- Holds three controls on a robot's nose: from left to right a 16 mm push button, a 22 mm emergency stop and a 19 mm power button.
- Datum: middle of the window, on the cover's outer face.
- Window: 130 mm wide, 49 high, corners R8. Its left end is bevelled for the mould's slide, and lies 1 mm further out at the cover's outer face. The cover is 3 mm thick, leans 2 degrees and curves at about R566 across.
- It is fitted from inside the cover, and no screw may show.
- The stop's head is 29 mm across and stands 20 mm above its seat; it may reach 5 mm past the cover. The others stand 3 mm high, with collars of 19 and 23 mm.
- Each is held by a nut behind.
- People strike the stop with a flat hand.
- Quantity: 1,000 a year.

The stop's height sets the depth. With the floor 17 mm below the cover's face and a ring of 0.2 under the stop's collar, the 20 mm head stands 3.2 proud: easy to strike, within the 5 allowed. The two flat buttons then lie deep in the dish, where nothing brushes against them.

Spacing is 42 mm. Between the stop's head and the power button's collar that leaves 42 - 14.5 - 11.5 = 16 mm for a finger.

The floor is 3 mm thick because it takes the blow and the nuts; the side walls are 2. Holes are 0.3 over the buttons' size.

The moulding is charcoal all over, and ISO 13850 asks for yellow behind a red stop. So a yellow self-adhesive ring of polyester film, 40 mm across with a 22.3 hole and 0.2 thick, is stuck to the floor before the stop goes in, and the stop's collar clamps it. The floor is 43 high there, and 5.5 of yellow shows all round the 29 mm head.

It is an ABS moulding whose dish tapers by 1.5 degrees so that it leaves the tool. It enters the window from behind with 0.2 of gap, which opens to about 1.2 at the outer face of the bevelled left end. A 2 mm flange, 5 wider than the window all round and curved like the cover, is bonded to the wall's inside. The visible edge is rounded to 1.2.

The part in FreeCAD (millimetres):

```python
"""Stop panel, seen from outside: x points right, y up and z out of the cover.

The origin lies on the axis of the cover's curve; the middle of the window, on the outer face, is at z = 566.5.
"""

import math
import FreeCAD as App
import Part
from FreeCAD import Vector

BOW_R = 570
SHELL_Z, SHELL_T, LEAN = 46, 3, 2
PANEL_Z = 147
PANEL_W = 130
PANEL_H = 49
PANEL_DEEP = 17
BUTTON_PITCH = 42
LIP_R = 1.2
STOP_BORE, BUTTON_BORE, POWER_BORE = 22, 16, 19  # nominal sizes of the buttons; their holes are cut 0.3 wider
SETTING = 0.2  # gap round what is set into the shell
TRIM_T, PANEL_T = 2, 3  # walls of what is set in, and the floors that buttons sit in


def tan(degrees):
    return math.tan(math.radians(degrees))


def drafted(w, h, r, z0, z1, draft):
    """A rounded rectangle at z0, drawn to z1 and narrowing on the way."""
    if draft == 0:
        return Part.Face(rounded(w, h, r, z0)).extrude(Vector(0, 0, z1 - z0))
    inset = abs(z1 - z0) * tan(draft)
    end = rounded(w - 2 * inset, h - 2 * inset, r - inset, z1)
    return Part.makeLoft([rounded(w, h, r, z0), end], True, True)


def rounded(w, h, r, z):
    x, y = w / 2, h / 2
    a, b = x - r, y - r
    up = Vector(0, 0, 1)
    return Part.Wire([
        Part.makeLine(Vector(x, -b, z), Vector(x, b, z)),
        Part.makeCircle(r, Vector(a, b, z), up, 0, 90),
        Part.makeLine(Vector(a, y, z), Vector(-a, y, z)),
        Part.makeCircle(r, Vector(-a, b, z), up, 90, 180),
        Part.makeLine(Vector(-x, b, z), Vector(-x, -b, z)),
        Part.makeCircle(r, Vector(-a, -b, z), up, 180, 270),
        Part.makeLine(Vector(-a, -y, z), Vector(a, -y, z)),
        Part.makeCircle(r, Vector(a, -b, z), up, 270, 360),
    ])


def leaning(z):
    """How far the wall has leant in at that height."""
    return (z - SHELL_Z) * tan(LEAN)


PANEL = (BOW_R, PANEL_Z, PANEL_W, PANEL_H, 8)


def window(size, grow, z0, z1, draft=0):
    _, _, w, h, r = size
    return drafted(w + 2 * grow, h + 2 * grow, r + grow, z0, z1, draft)


def behind(size, inset):
    """What lies more than inset behind the skin at a window, in that window's frame."""
    radius, z = size[:2]
    r = lambda y: radius - inset - leaning(z + y)
    cone = Part.makeCone(r(-100), r(100), 200, Vector(0, 0, -100))
    turn = App.Placement(Vector(0, 0, 0), App.Rotation(Vector(1, 0, 0), -90))
    return cone.transformed(turn.toMatrix())


def skin_at(size):
    return size[0] - leaning(size[1])


def flange(size, w, h, r):
    """The rim by which a part is bonded to the inside of the wall."""
    block = drafted(w, h, r, size[0] - 45, size[0], 0)
    return block.common(behind(size, SHELL_T)).cut(behind(size, SHELL_T + TRIM_T))


size = PANEL
deep = PANEL_DEEP
# A yellow film ring, 40 across and 0.2 thick, is stuck to the floor round the stop's hole; it is a piece of its own
holes = [(-BUTTON_PITCH, BUTTON_BORE), (0, STOP_BORE), (BUTTON_PITCH, POWER_BORE)]

face, (w, h, r) = skin_at(size), size[2:5]
part = window(size, -SETTING, face - 9, face + 3).common(behind(size, 0))
part = part.cut(behind(size, SHELL_T + 1))
tray = window(size, -SETTING, face + 3, face - deep - PANEL_T, 1.5).common(behind(size, SHELL_T + 0.5))
part = part.fuse(tray).removeSplitter()
part = part.fuse(flange(size, w + 10, h + 10, r + 5)).removeSplitter()
part = part.cut(window(size, -SETTING - TRIM_T, face + 3, face - deep, 1.5)).removeSplitter()

rim = max((f for f in part.Faces if len(f.Wires) > 1), key=lambda f: f.CenterOfMass.z)
opening = min(rim.Wires, key=lambda wire: wire.BoundBox.DiagonalLength)
part = part.makeFillet(LIP_R, opening.Edges)

for x, d in holes:
    depth = PANEL_T + 1
    part = part.cut(Part.makeCylinder((d + 0.3) / 2, depth, Vector(x, 0, face - deep - depth)))

result = part
Part.show(result)
```
